An operator reads and sets a chiller through this sealed face of its key panel, which lies in a recess of a plastic console with a flat floor of 119 × 74 mm and 2 mm corner radii. From the floor's centre, in mm, displays of 50.3 × 19 and 40.2 × 12.8 shine up at (25, 22.5) and (30.5, 1), 3 mm lamps at x -48.5, y 27, 16.5 and 6, and a clear film of 110 × 45, centred at (0, 12.5) and flush with the floor, already closes their openings. Five switches at y -23, x -44.5, -21, 0, 21 and 42 end 0.2 above the floor in 10 mm holes, and work after 0.35 of travel at 3 to 5 N; fingers may be wet or dusty, and 3,000 panels are built a year.

The keys must move while the surface stays closed, so one thin film covers everything. I use PET of 0.25 mm, form the keys into it, rout the outline and windows, and stick it down.

At 118.4 × 73.4 mm it leaves 0.3 mm all round in the recess. It also laps the clear film on every side and covers that film's edges.

Each key is a flat-topped dome, 11 mm high and 15 mm wide, the leftmost 19 mm. It rises 0.3 mm, so its underside rests 0.1 mm above the switch, which therefore is not pressed at rest. A finger takes up that 0.1 mm and then the switch's 0.35 mm; the hole below lets the film sink past the floor. The sloped edges of the domes can also be felt.

Windows of 53 × 17 and 42 × 13 mm show the displays, and 4 mm holes the lamps. They can be open, because the clear film beneath seals them.

The part in CadQuery (millimetres):

```python
"""Overlay."""

import cadquery as cq

PANEL_W = 119
PANEL_H = 74
OVERLAY_T = 0.25
OVERLAY, KEY_H, KEY_R, KEY_RISE, LAMP_HOLE = (PANEL_W - 0.6, PANEL_H - 0.6, 2), 11, 2, 0.3, 4
DISPLAYS = [(25, 22.5, 53, 17), (30.5, 1, 42, 13)]  # the windows: x, y, width, height
LAMPS = [(-48.5, 27 - 10.5 * k) for k in range(3)]
KEYS = [(-44.5, -23, 19), *[(-21 + 21 * k, -23, 15) for k in range(4)]]  # x, y, width


def pad(w, h, r, x=0, y=0):
    """Rectangular pads or windows."""
    return (
        cq.Workplane("XY", origin=(x, y, 0))
        .box(w, h, OVERLAY_T, centered=(True, True, False))
        .edges("|Z")
        .fillet(r)
    )


def key_dome(x, y, z, w):
    """A rounded pad or pocket that narrows upwards."""
    outline = (
        cq.Sketch()
        .rect(w + 2 * KEY_RISE, KEY_H + 2 * KEY_RISE)
        .vertices()
        .fillet(KEY_R + KEY_RISE)
    )
    return cq.Workplane("XY", origin=(x, y, z)).placeSketch(outline).extrude(KEY_RISE, taper=45)


result = pad(*OVERLAY)
for x, y, w in KEYS:
    result = result.union(key_dome(x, y, OVERLAY_T, w))
for x, y, w in KEYS:
    result = result.cut(key_dome(x, y, 0, w))
for x, y, w, h in DISPLAYS:
    result = result.cut(pad(w, h, 1, x, y))
result = result.cut(
    cq.Workplane("XY").pushPoints(LAMPS).circle(LAMP_HOLE / 2).extrude(OVERLAY_T)
)
```
